The stator of a five-phase stepper motor is a pack of 71 sheets, 35.5 mm long. You are designing the one that closes its rear end; the other 70, together 35.0 mm, take the profile you settle here. 20,000 closing sheets a year.

- Rotor: Ø16.88 with 50 teeth, running with a radial gap of 0.06 mm.
- Ten coils, opposite ones in one phase. The five phases must line up with the rotor in turn. A needle 0.9 mm wide winds them from the bore.
- The sheet in front has eight Ø1.02 pegs, 0.25 mm high, at (±12.3, ±8.6) and (±8.6, ±12.3) mm from the axis.
- Four M2.5 tie screws pass on a 23 mm square.
- A moulded part lies flat on the rear face, with two Ø1 dowels 12.75 mm from the axis at 54° and 234°. Their spacing varies with shrinkage.
- The outside must stay within 28 mm square.

The pack leaves 0.5 mm for this sheet, so it is stamped from 0.5 mm electrical steel like the rest.

The Ø17 bore gives the gap. Ten poles carry four teeth each at the rotor's 7.2° pitch, and each phase's group is shifted by a multiple of a fifth of a pitch, so the phases align one after another. Those shifts bring some shoes closer together. At 3.7 mm wide, they still leave about 1.2 mm at the narrowest mouth for the needle.

Poles are 1.8 mm wide. The yoke is about 2.0 mm at its thinnest, more than half a pole, which is enough because each pole's flux splits two ways.

The pegs of the sheet in front press into eight Ø1 holes with 0.02 mm of grip. The holes go right through and this sheet has no pegs, so the moulded part lies flat. One dowel gets a Ø1.05 hole; the other gets a radial slot 1.25 mm long, which takes up shrinkage. Tie holes are Ø2.7.

The part in build123d (millimetres):

```python
"""Stator end lamination."""

import math
from build123d import *

HOLE_PITCH = 23  # NEMA 11: four M2.5
BODY = 27.8  # across the stack
BODY_CHAMFER = 1.2
BODY_BLEND = 1.2
SHEET = 0.5
BORE_D = 17
TEETH = 50
TOOTH_ANGLE = 360 / TEETH
TOOTH_GAP, TOOTH_DEPTH = 0.54, 0.42
POLES = 10
POLE_ANGLE = 360 / POLES
POLE_TEETH = 4
POLE_SHIFT = (0, -0.4, 0.2, -0.2, 0.4)  # of each phase's teeth, in pitches: the phases line up in turn
POLE_W = 1.8
SHOE_W = 3.7
SHOE_BACK = 9.4
SLOT_BACK = 11.7
SLOT_FILLET = 0.25
TIE_HOLE = 2.7
DOWEL_HOLE, DOWEL_AT, DOWEL_ANGLES = 1.05, 12.75, (54, 234)  # for the insulators' dowels: a hole, and a radial slot opposite
DOWEL_SLOT = 1.25  # its length takes up the scatter of the moulding's shrinkage
PEG_D, PEG_H, PEG_GRIP = 1, 0.25, 0.02  # half-sheared interlocks
STATOR_PEGS = [(sx * a, sy * b) for a, b in ((12.3, 8.6), (8.6, 12.3)) for sx in (1, -1) for sy in (1, -1)]
CORNERS = [(sx * HOLE_PITCH / 2, sy * HOLE_PITCH / 2) for sx in (1, -1) for sy in (1, -1)]


def polar(r, angle):
    return r * math.cos(math.radians(angle)), r * math.sin(math.radians(angle))


def turned(point, angle):
    c, s = polar(1, angle)
    return point[0] * c - point[1] * s, point[0] * s + point[1] * c


def level(z):
    return Plane.XY.offset(z)


def body_outline(across=BODY):
    """The square of the stack, with blended chamfers."""
    with BuildSketch() as outline:
        Rectangle(across, across)
        chamfer(outline.vertices(), BODY_CHAMFER)
        fillet(outline.vertices(), BODY_BLEND)
    return outline.sketch


def tooth_shift(pole):
    return POLE_SHIFT[pole % len(POLE_SHIFT)] * TOOTH_ANGLE


def stator_gap_angles(pole):
    """The grooves between one pole's teeth."""
    return [pole * POLE_ANGLE + tooth_shift(pole) + (k - (POLE_TEETH - 2) / 2) * TOOTH_ANGLE for k in range(POLE_TEETH - 1)]


def back_corner(back, flank):
    """Where a slot's straight back meets a flank, in the pole's own axes."""
    along, across = polar(1, POLE_ANGLE / 2)
    return (back - flank * across) / along


def slot_corners(pole):
    """The slot that follows a pole: its mouth's side, the shoe's back and the flank; then the same on the next pole."""
    sides = []
    for k, way in ((pole, 1), (pole + 1, -1)):
        inner, outer = (turned((r, way * SHOE_W / 2), tooth_shift(k)) for r in (BORE_D / 2 - 1, BORE_D / 2))
        tip = inner[1] + (outer[1] - inner[1]) * (SHOE_BACK - inner[0]) / (outer[0] - inner[0])
        points = [inner, (SHOE_BACK, tip), (SHOE_BACK, way * POLE_W / 2), (back_corner(SLOT_BACK, POLE_W / 2), way * POLE_W / 2)]
        sides.append([turned(p, k * POLE_ANGLE) for p in points])
    return sides


def stator_outline():
    with BuildSketch() as sheet:
        add(body_outline())
        Circle(BORE_D / 2, mode=Mode.SUBTRACT)
        for pole in range(POLES):
            near, far = slot_corners(pole)
            with BuildLine() as slot:
                Polyline(*reversed(far), *near, close=True)
            face = Face(slot.wire())
            add(face.fillet_2d(SLOT_FILLET, face.vertices().sort_by_distance((0, 0, 0))[-2:]), mode=Mode.SUBTRACT)
            for angle in stator_gap_angles(pole):
                with Locations(polar(BORE_D / 2 + TOOTH_DEPTH - 1, angle)):
                    SlotOverall(2, TOOTH_GAP, rotation=angle, mode=Mode.SUBTRACT)
        with Locations(*CORNERS):
            Circle(TIE_HOLE / 2, mode=Mode.SUBTRACT)
        with Locations(polar(DOWEL_AT, DOWEL_ANGLES[0])):
            Circle(DOWEL_HOLE / 2, mode=Mode.SUBTRACT)
        with Locations(polar(DOWEL_AT, DOWEL_ANGLES[1])):
            SlotOverall(DOWEL_SLOT, DOWEL_HOLE, rotation=DOWEL_ANGLES[1], mode=Mode.SUBTRACT)
    return sheet.sketch


outline = stator_outline()
pegs = STATOR_PEGS
last = True

with BuildPart() as sheet:
    extrude(outline, amount=SHEET)
    with BuildSketch():
        with Locations(*pegs):
            Circle(PEG_D / 2)
    extrude(amount=SHEET if last else PEG_H, mode=Mode.SUBTRACT)
    if not last:
        with BuildSketch(level(SHEET)):
            with Locations(*pegs):
                Circle((PEG_D + PEG_GRIP) / 2)
        extrude(amount=PEG_H)

result = sheet.part
```
